Please design the closed-bottomed outer half of a telescoping drawing tube, used outdoors; 50,000 a year. Heights are measured down from the inner tube's collar, closed.

- Inner tube: radius 58.75 mm, lower end at 703.5 mm. Front and back it has notches 51.5 mm apart, the top one centred at 55.5 mm. Each pocket is 13.5 mm wide and 25.5 high, with 6-degree walls and floor radius 52.5 mm. Engage them; hold 150 N lengthwise.
- Handle base, on one side between the notch rows: centred at 195.5 mm, 90 mm long. It straddles a ridge 18 mm wide with 20-degree sides; fixing holes 4.1 mm, 24 mm either way.
- Strap anchors, opposite: centred at 59.5 and 609.5 mm, plates 32 x 37 mm; the same holes, 10 mm either way.

Fixings reach 7.6 mm behind your outer face and must clear the inner tube. Each fitting pulls with 200 N.

The tube needs a floor, raised seats and inward lock features in one wall, so I blow mould it in impact PP, 2 mm thick. The mouth is then cut and the six holes drilled.

The lock is four recesses, two in front and two behind, 51.5 mm apart. They are 9 mm wide and 6.5 mm deep, shallower than wide so that the wall can stretch into them. Inside they reach radius 53 mm, 0.5 mm short of the notch floor.

The handle and anchor seats are hollow ribs with tops at radius 69.5 mm. Fixings end at 61.9 mm, 3 mm clear of the inner tube. The ribs lie on the mould's parting and the recesses face its opening direction, so both release.

The bore is 59.5 mm in radius near the mouth, to guide the inner tube, and 60.5 mm in the body. The floor's middle is pushed up 4 mm, so the tube stands on a ring.

The part in FreeCAD (millimetres):

```python
"""Outer tube. Heights count up from the foot; the inner tube's collar, closed, is at 708.5."""

import math
import FreeCAD as App
import Part
from FreeCAD import Vector

WALL = 2  # both tubes
WASTE = 8
BODY_R, FOOT_R, BAND_R, GUIDE_R, BEAD_R = 62.5, 65, 64.5, 61.5, 66.5
FOOT_Z, BAND_Z, GUIDE_Z, BEAD_Z, STEP_Z, MOUTH_Z = 63, (294, 389), 566, 673, 687, 708
FOOT_CORNER = 16
PUSH_UP, PUSH_UP_R = 4, (30, 44)  # raised middle of the floor
LABEL_W, LABEL_H, LABEL_CORNER, LABEL_DEEP = 38, 77, 4, 1
RIB_TOP, RIB_W, RIB_DRAFT, RIB_RAMP, RIB_CORNER = 69.5, 18, 20, 30, 4
ANCHOR_Z, PAD_L, PAD_W = (99, 649), 37, 43  # each strap anchor lies on a pad
RIBS = [(0, 396, 670, RIB_W), (180, 67, 290, RIB_W),  # side of the tube, the ends of the flat top, and its width
        *[(180, z - PAD_L / 2, z + PAD_L / 2, PAD_W) for z in ANCHOR_Z]]
DETENT_Z, DETENT_W, DETENT_H, PITCH = 653, 9, 21, 51.5  # two detents in front; two like them at the back
DETENT_DEEP, LOCK_DRAFT = 6.5, 6
NOTCHES = 13
NOTCH_Z = [DETENT_Z - k * PITCH for k in range(NOTCHES)]
HANDLE_Z = 513
BASE_RIVET = 24  # from the base's middle
ANCHOR_RIVET = 10
RIVET_HOLE = 4.1


def tan(degrees):
    return math.tan(math.radians(degrees))


def on_rib(side, z):
    """A seat on a rib's top: its z points outward, its x up the tube."""
    upright = App.Rotation(Vector(0, 0, 1), Vector(0, -1, 0), Vector(1, 0, 0), "ZXY")
    turn = App.Placement(Vector(0, 0, 0), App.Rotation(Vector(0, 0, 1), side))
    return turn.multiply(App.Placement(Vector(RIB_TOP, 0, z), upright))


HANDLE_AT, ANCHORS_AT = on_rib(0, HANDLE_Z), [on_rib(180, z) for z in ANCHOR_Z]


def rounded(corners):
    """A closed outline through corners (x, z, radius), sharp at its first and last."""
    points = [Vector(x, 0, z) for x, z, radius in corners]
    radii = [radius for x, z, radius in corners]
    edges = []
    last = points[0]
    for before, corner, after, radius in zip(points, points[1:], points[2:], radii[1:]):
        if not radius:
            edges.append(Part.LineSegment(last, corner).toShape())
            last = corner
            continue
        back = (before - corner).normalize()
        ahead = (after - corner).normalize()
        half = back.getAngle(ahead) / 2
        reach = radius / math.tan(half)
        start, end = corner + back * reach, corner + ahead * reach
        middle = corner + (back + ahead).normalize() * (radius / math.sin(half) - radius)
        edges.append(Part.LineSegment(last, start).toShape())
        edges.append(Part.Arc(start, middle, end).toShape())
        last = end
    edges.append(Part.LineSegment(last, points[-1]).toShape())
    edges.append(Part.LineSegment(points[-1], points[0]).toShape())
    return Part.Wire(edges)


def turned(corners, inset):
    """The solid of an outline (r, z, radius), smaller by inset all round."""
    # the inner edge starts beyond the axis, so that the inset brings it onto the axis
    outline = Part.Face(rounded([(-inset, corners[0][1], 0), *corners, (-inset, corners[-1][1], 0)]))
    if inset:
        outline = outline.makeOffset2D(-inset)
    return outline.revolve(Vector(0, 0, 0), Vector(0, 0, 1), 360)


def rib(length, width, inset):
    """A rib with sloped sides and ends, hanging under its flat top."""
    deep = 18

    def section(depth):
        x = length / 2 + depth / tan(RIB_RAMP) - inset / math.sin(math.radians(RIB_RAMP))
        y = width / 2 + depth * tan(RIB_DRAFT) - inset / math.cos(math.radians(RIB_DRAFT))
        return Part.makePolygon([Vector(-x, -y, -depth), Vector(x, -y, -depth), Vector(x, y, -depth),
                                 Vector(-x, y, -depth), Vector(-x, -y, -depth)])

    solid = Part.makeLoft([section(deep - inset), section(inset)], True, True)
    edges = [edge for edge in solid.Edges if edge.CenterOfMass.z > inset - deep + 1]  # all but the bottom's
    return solid.makeFillet(RIB_CORNER - inset, edges)


def detent(inset):
    """A recess in the tube's front, which stands inside as a detent."""
    grow = inset - (DETENT_DEEP + inset) * tan(LOCK_DRAFT)
    corner = 1 + inset
    x, z = DETENT_W / 2 + grow - corner, DETENT_H / 2 + grow - corner  # centres of the corners

    def section(depth):
        y = -(GUIDE_R - DETENT_DEEP - inset + depth)
        core = Part.makePolygon([Vector(-x, y, -z), Vector(x, y, -z), Vector(x, y, z),
                                 Vector(-x, y, z), Vector(-x, y, -z)])
        return Part.Face(core).makeOffset2D(corner + depth * tan(LOCK_DRAFT)).Wires[0]

    solid = Part.makeLoft([section(0), section(2 * DETENT_DEEP)], True, True)
    tip = max(solid.Faces, key=lambda face: face.CenterOfMass.y)
    return solid.makeFillet(max(inset, 0.5), tip.Edges)


def outer_form(inset=0):
    """The outer tube as blown: its outside or, with inset, its inside."""
    outline = [(PUSH_UP_R[0], PUSH_UP, 20), (PUSH_UP_R[1], 0, 15), (FOOT_R, 0, FOOT_CORNER), (FOOT_R, FOOT_Z - 1, 1), (BODY_R, FOOT_Z + 2, 0),
               (BODY_R, BAND_Z[0] - 1, 0), (BAND_R, BAND_Z[0] + 0.5, 1), (BAND_R, BAND_Z[1] - 0.5, 1), (BODY_R, BAND_Z[1] + 1, 0),
               (BODY_R, GUIDE_Z - 0.5, 1), (GUIDE_R, GUIDE_Z + 0.5, 0), (GUIDE_R, BEAD_Z - 1, 0), (BEAD_R, BEAD_Z + 1, 3),
               (BEAD_R, STEP_Z, 0), (BEAD_R - 0.5, STEP_Z + 0.5, 0), (BEAD_R - 0.5, MOUTH_Z, 1), (GUIDE_R, MOUTH_Z, 0), (GUIDE_R, MOUTH_Z + WASTE, 0)]
    label_w, label_h = LABEL_W + 2 * inset, LABEL_H + 2 * inset
    label = Part.makeBox(label_w, BAND_R + 1, label_h,
                         Vector(-label_w / 2, -(BAND_R + 1), sum(BAND_Z) / 2 - label_h / 2))
    label = label.makeFillet(LABEL_CORNER + inset,
                             [edge for edge in label.Edges if abs(edge.tangentAt(edge.FirstParameter).y) > 0.9])
    label = label.cut(Part.makeCylinder(BAND_R - LABEL_DEEP - inset, MOUTH_Z))
    if inset:
        floor = max(label.Faces, key=lambda face: face.CenterOfMass.y)
        label = label.makeFillet(inset, floor.Edges)
    form = turned(outline, inset)
    for side, low, high, width in RIBS:
        bar = rib(high - low, width, inset)
        bar.Placement = on_rib(side, (low + high) / 2)
        form = form.fuse(bar)
    form = form.cut(label)
    recess = detent(inset)
    for z in NOTCH_Z[:2]:
        for side in (0, 180):
            form = form.cut(recess.rotated(Vector(0, 0, 0), Vector(0, 0, 1), side).translated(Vector(0, 0, z)))
    return form


tube = outer_form().cut(outer_form(WALL))
tube = tube.cut(Part.makeCylinder(BEAD_R, 2 * WASTE, Vector(0, 0, MOUTH_Z)))
for seat, step in zip([HANDLE_AT, *ANCHORS_AT], [BASE_RIVET, ANCHOR_RIVET, ANCHOR_RIVET]):
    outward = seat.Rotation.multVec(Vector(0, 0, 1))
    for x in (-step, step):
        tube = tube.cut(Part.makeCylinder(RIVET_HOLE / 2, 4 * WALL, seat.multVec(Vector(x, 0, -2 * WALL)), outward))

result = tube.removeSplitter()
Part.show(result)
```
